A valve box on a washed-down machine has a flat back plate and a thin sheet cover. The joint between them must keep out hose water (IP65).

Requirements:
- Datum: the lower left outside corner of the cover.
- The cover is 302 mm wide and 298 mm high outside. Its bare edge, 1.52 mm thick, faces the plate.
- The plate reaches at least 5 mm past the cover all round.
- Four screws hold the cover 2 mm off the plate.
- In the lower side a rubber cable entry fills the space from 8 to 56 mm and seals itself to plate and cover.
- The cover comes off for service and goes back on the same seal.
- 300 a year.

A 1.5 mm sheet edge cannot press hard rubber flat with only four screws, so the seal is soft closed-cell EPDM foam. It is cut 3 mm thick and squeezed by a third, to 2 mm. That takes up an uneven edge and lets the foam recover when the cover comes off.

The band is 11.5 mm wide, 5 mm on either side of the cover's wall. The cover may therefore go back a little off its old line and still land on foam. Its outside measures 312 × 308 mm, which the plate backs all round.

At the cable entry the band is cut right through over 46 mm, from 9 to 55 mm, and its two ends meet the sides of the rubber. The rubber is 48 mm wide, so it squeezes each end by 1 mm. In an opening of 48 mm the ends would only touch it: nothing would press these two joints shut, and hose water could get through. The seal is one open frame, laser-cut from sheet and glued to the plate so that it stays in place during service. The glue stops 5 mm short of the two ends, so that they can give way as the rubber goes in.

The part in CadQuery (millimetres):

```python
"""Valve gasket, as cut.

x runs to the right along the cover, and z up. The cover's lower left outside corner lies at x = -102, z = -26, and the plate's face at y = -290.35.
"""

import cadquery as cq

GASKET_GAP = 1.25

ELBOW_HALF = 112
ELBOW_HOOD = [(-ELBOW_HALF - GASKET_GAP, -145, 97, -115, 103, 81), (-284, -130, 90, -96, 98, 70)]
HOOD_STRIP = (3, 2)  # thickness of the foam, as cut and squeezed
VALVE_BOX = (-102, 200, -26, 272)
VALVE_BACK_T = 6.35
VALVE_COVER_T = 1.52
VALVE_BACK_Y = ELBOW_HOOD[1][0] - VALVE_BACK_T
VALVE_NOTCH = (-92, -48, 16)
VALVE_LAP, ENTRY_LIP = 5, 2  # of the gasket and of the entry grommet, on either side of the cover's wall
ENTRY_SQUEEZE = 1  # by which the entry grommet presses back each end of the gasket


def rect(u0, u1, v0, v1, less=0):
    """A block of the foam's thickness, from u0 to u1 in x and v0 to v1 in z."""
    return cq.Workplane("XZ", origin=(u0 + less, VALVE_BACK_Y, v0 + less)).box(
        u1 - u0 - 2 * less, v1 - v0 - 2 * less, HOOD_STRIP[0], centered=False
    )


ENTRY = (VALVE_NOTCH[0] - ENTRY_LIP, VALVE_NOTCH[1] + ENTRY_LIP, VALVE_BOX[2] - VALVE_LAP, VALVE_BOX[2] + VALVE_COVER_T + VALVE_LAP)

window = rect(*VALVE_BOX, less=VALVE_COVER_T + VALVE_LAP).edges("|Y").fillet(1)
entry = rect(ENTRY[0] + ENTRY_SQUEEZE, ENTRY[1] - ENTRY_SQUEEZE, *ENTRY[2:])

result = rect(*VALVE_BOX, less=-VALVE_LAP).edges("|Y").fillet(3).cut(window).cut(entry)
```
